Wanted: the core slab of an inset cabinet door, 6,000 a year, some hung on the left and some on the right. Oak edging, 2 mm thick and 28 mm wide, surrounds it, flush with the inner face and 6 mm proud in front, and makes the door 456 x 519 mm. From the hinge edge of the edged door and its mid-height, two hinge cups, 35 mm across and up to 12 mm deep, sit at x = 24.5, z = ±200 mm; their screws are 48 mm apart and 6 mm further in. In front, an oak finger pull, 56 x 110 x 19 mm with 13 mm corner radii, is centred at x = 415 mm. Three upright oak bars, 32 mm wide and 8 mm thick, stand at x = 122, 228 and 334 mm, from z = -219.5 to 190.5 mm, flush with a 6 mm facing that covers the slab above and below them. Gaps round the door are 3 mm in rooms with seasonal humidity.

Solid oak this wide would move more than the 3 mm gaps allow, so the slab is veneered MDF, 452 x 515 x 22 mm: the door's size less the edging and the facing.

From behind, the router bores the 35 mm cups 12 mm deep and 2.8 mm pilots 15 mm deep for their screws. From the front it cuts a pocket for the finger pull with 0.1 mm of play all round. The pocket is 19 mm deep and leaves a 3 mm floor, the thinnest place in the slab.

Three trenches, 32.2 mm wide and 2 mm deep, take the extra thickness of the bars and set their positions without a jig. They run on past the bars, and the facing covers their rounded ends.

Every cut is symmetrical about mid-height. Turned end for end, the same slab therefore hangs on the other side, and one program makes both hands.

CAD program (CadQuery, mm):

```python
"""Door. The edged door's hinge edge lies at x = 0; turned over, the same slab is the right-hand door."""

import cadquery as cq

WIDTH = 1410
CASE_H = 555
BOARD = 15
INNER_W, INNER_H = WIDTH - 2 * BOARD, CASE_H - 2 * BOARD
EDGING = 2                                        # each board is cut this much smaller at an edged side
FIT = 0.2                                         # play of what is glued into a housing
PILOT_D = 2.8
GAP = 3
DOOR_W, DOOR_H, DOOR_T = (INNER_W - 4 * GAP) / 3, INNER_H - 2 * GAP, 28
FACING_T = 6
SLAB_W, SLAB_H, SLAB_T = DOOR_W - 2 * EDGING, DOOR_H - 2 * EDGING, DOOR_T - FACING_T
ARCHES = 4                                        # arched openings in the facing, side by side; the bars (muntins) stand between them
ARCH_MARGIN = 32
ARCH_R = 8
ARCH_PITCH = (DOOR_W - ARCH_MARGIN) / ARCHES
ARCH_H = DOOR_H - 2 * ARCH_MARGIN
TRENCH_DEPTH = 2                                  # the muntins are let into the slab
GRIP_W, GRIP_H, GRIP_DEPTH, GRIP_LIP = 46, 100, 16, 14   # the hollow of the oak finger pull, behind an arch's edge
PULL_WALL, PULL_T = 5, GRIP_DEPTH + 3
GRIP_X = DOOR_W - ARCH_MARGIN + GRIP_LIP - GRIP_W / 2
HINGE_Z = (-200, 200)
CUP_D, CUP_DEPTH, CUP_EDGE, CUP_SCREWS, CUP_OFFSET = 35, 12, 7, 48, 6
CUP_PILOT_DEPTH = 15
CUP_X = CUP_EDGE + CUP_D / 2
CUP_HOLES = [(CUP_X, z) for z in HINGE_Z]
CUP_PILOTS = [(CUP_X + CUP_OFFSET, z + s * CUP_SCREWS / 2) for z in HINGE_Z for s in (-1, 1)]


def bore(points, d, depth):
    """Bores into the door's back, at points (x, z)."""
    return cq.Workplane("XZ", origin=(0, DOOR_T, 0)).pushPoints(points).circle(d / 2).extrude(depth)


def grip_outline(wall=0):
    """The finger pull's hollow, or that outline grown by wall, in the door's coordinates."""
    return (
        cq.Sketch()
        .push([(GRIP_X, 0)])
        .rect(GRIP_W + 2 * wall, GRIP_H + 2 * wall)
        .reset()
        .vertices()
        .fillet(ARCH_R + wall)
    )


def muntin_trenches():
    """Their ends lie under the facing's head and foot."""
    return (
        cq.Workplane("XZ", origin=(DOOR_W / 2, FACING_T, 0))
        .rarray(ARCH_PITCH, 1, ARCHES - 1, 1)
        .rect(ARCH_MARGIN + FIT, ARCH_H)
        .extrude(-TRENCH_DEPTH)
        .edges("|Y")
        .fillet(ARCH_R)
    )


pull_housing = (
    cq.Workplane("XZ", origin=(0, FACING_T, 0))
    .placeSketch(grip_outline(PULL_WALL + FIT / 2))
    .extrude(-PULL_T)
)

result = (
    cq.Workplane("XY", origin=(DOOR_W / 2, FACING_T + SLAB_T / 2, 0))
    .box(SLAB_W, SLAB_T, SLAB_H)
    .cut(pull_housing)
    .cut(muntin_trenches())
    .cut(bore(CUP_HOLES, CUP_D, CUP_DEPTH))
    .cut(bore(CUP_PILOTS, PILOT_D, CUP_PILOT_DEPTH))
)
```
